Close the robot-side face of a hub-motor wheel and carry its inboard bearing. Each robot has two wheels, so 300 a year.

Datum: the axle line, z outward from the robot's side wall. The wheel's rim has its face at z 12, 141 mm across, with a 114.1 mm bore and six M4 threads, 10 deep, evenly spaced on a 123 mm circle.

The bearing (17 x 35 x 10) lies at z 11 to 21; its outer ring turns with you. A shaft seal (17 x 30 x 5) lies at z 3 to 8, and must go in after the wheel is on its axle, from the robot's side. Before it, a circlip goes in the same way, onto the axle at z 10 to 11, to hold the bearing's inner ring; its ears reach 11.8 mm from the axle line.

Inside, a fixed wire guard has a 46 mm bore from z 13 to 22, closed beyond, with a 2.6 mm bevel in its corner. Coils and wiring fill the space past z 15.

The bearing load is 380 N radially and 130 N along the axle. Floors are mopped. Rim and magnets must run true within a 0.6 mm air gap.

The air gap decides the method. The spigot that centres the cover in the rim and the bearing seat are turned in one chucking, from 6061-T6 bar. The spigot is 114.0 mm, 0.1 under the rim's bore.

The bearing's outer ring turns under the load, so its seat is 34.98 mm, a light press. A shoulder at z 11 stops the ring one way; the press fit holds it the other way. The seal has its own 30 mm bore, open to the robot's side. The 28 mm bore behind it lets the circlip pass.

The hub is 44 mm across, its inner end bevelled 2 mm, which leaves 4.5 mm round the bearing and 1 mm to the guard. It starts at z 3, clear of the wall.

Between hub and spigot the disc is only 3 mm thick, to save weight and leave room for the wiring. Under the screws it is 5 mm, enough to sink M4 heads flush beside the wall. Anodising protects it from mop water.

The model, in FreeCAD:

```python
"""Inner cover."""

import math
import FreeCAD as App
import Part
from FreeCAD import Vector

CLEAR = {3: 3.4, 4: 4.5, 5: 5.5, 6: 6.6, 8: 9, 12: 13}  # ISO 273 clearance holes
RIM_IN = 12
RIM_BORE = 114.1
COVER_D = 138
INNER_T, INNER_CIRCLE = 5, 123
INNER_SCREWS = [(INNER_CIRCLE / 2 * math.cos(math.radians(a)), INNER_CIRCLE / 2 * math.sin(math.radians(a))) for a in range(30, 390, 60)]
COVER_WEB, SPIGOT, SPIGOT_WALL, SPIGOT_PLAY, HUB_D = 3, 2.5, 3, 0.1, 44
LEAD_IN = 0.5  # chamfer at the mouths of both seats and at the spigot's end
INNER_BEARING, INNER_BEARING_Z = (17, 35, 10), 11  # 6003
SEAL, SEAL_Z, SEAL_LIP = (17, 30, 5), 3, 28  # DIN 3760 seal and the bore behind it
BEARING_PRESS = 0.02


def half_section(corners):
    """A face in the XZ plane through (diameter, z) or (diameter, z, chamfer) corners, to revolve about z."""
    points = [Vector(c[0] / 2, 0, c[1]) for c in corners]
    outline = []
    for i, c in enumerate(corners):
        p = points[i]
        if len(c) == 3:
            for neighbour in (points[i - 1], points[(i + 1) % len(points)]):
                outline.append(p + (neighbour - p).normalize() * c[2])
        else:
            outline.append(p)
    return Part.Face(Part.makePolygon(outline + [outline[0]]))


COLLAR_Z = INNER_BEARING_Z + INNER_BEARING[2]

spigot, face, seat = RIM_BORE - SPIGOT_PLAY, RIM_IN - INNER_T, INNER_BEARING[1] - BEARING_PRESS
section = half_section([(SEAL[1], SEAL_Z, LEAD_IN), (HUB_D, SEAL_Z, 1), (HUB_D, face), (COVER_D, face, 1), (COVER_D, RIM_IN), (spigot, RIM_IN), (spigot, RIM_IN + SPIGOT, LEAD_IN),
                        (RIM_BORE - 2 * SPIGOT_WALL, RIM_IN + SPIGOT), (RIM_BORE - 2 * SPIGOT_WALL, face + COVER_WEB), (HUB_D, face + COVER_WEB), (HUB_D, COLLAR_Z, 2),
                        (seat, COLLAR_Z, LEAD_IN), (seat, INNER_BEARING_Z), (SEAL_LIP, INNER_BEARING_Z), (SEAL_LIP, SEAL_Z + SEAL[2]), (SEAL[1], SEAL_Z + SEAL[2])])
cover = section.revolve(Vector(0, 0, 0), Vector(0, 0, 1), 360)

sink = 2.24 * 4 / 2
for x, y in INNER_SCREWS:
    cover = cover.cut(Part.makeCylinder(CLEAR[4] / 2, INNER_T + 2, Vector(x, y, face - 1)))
    cover = cover.cut(Part.makeCone(sink, 0, sink, Vector(x, y, face)))

result = cover
Part.show(result)
```
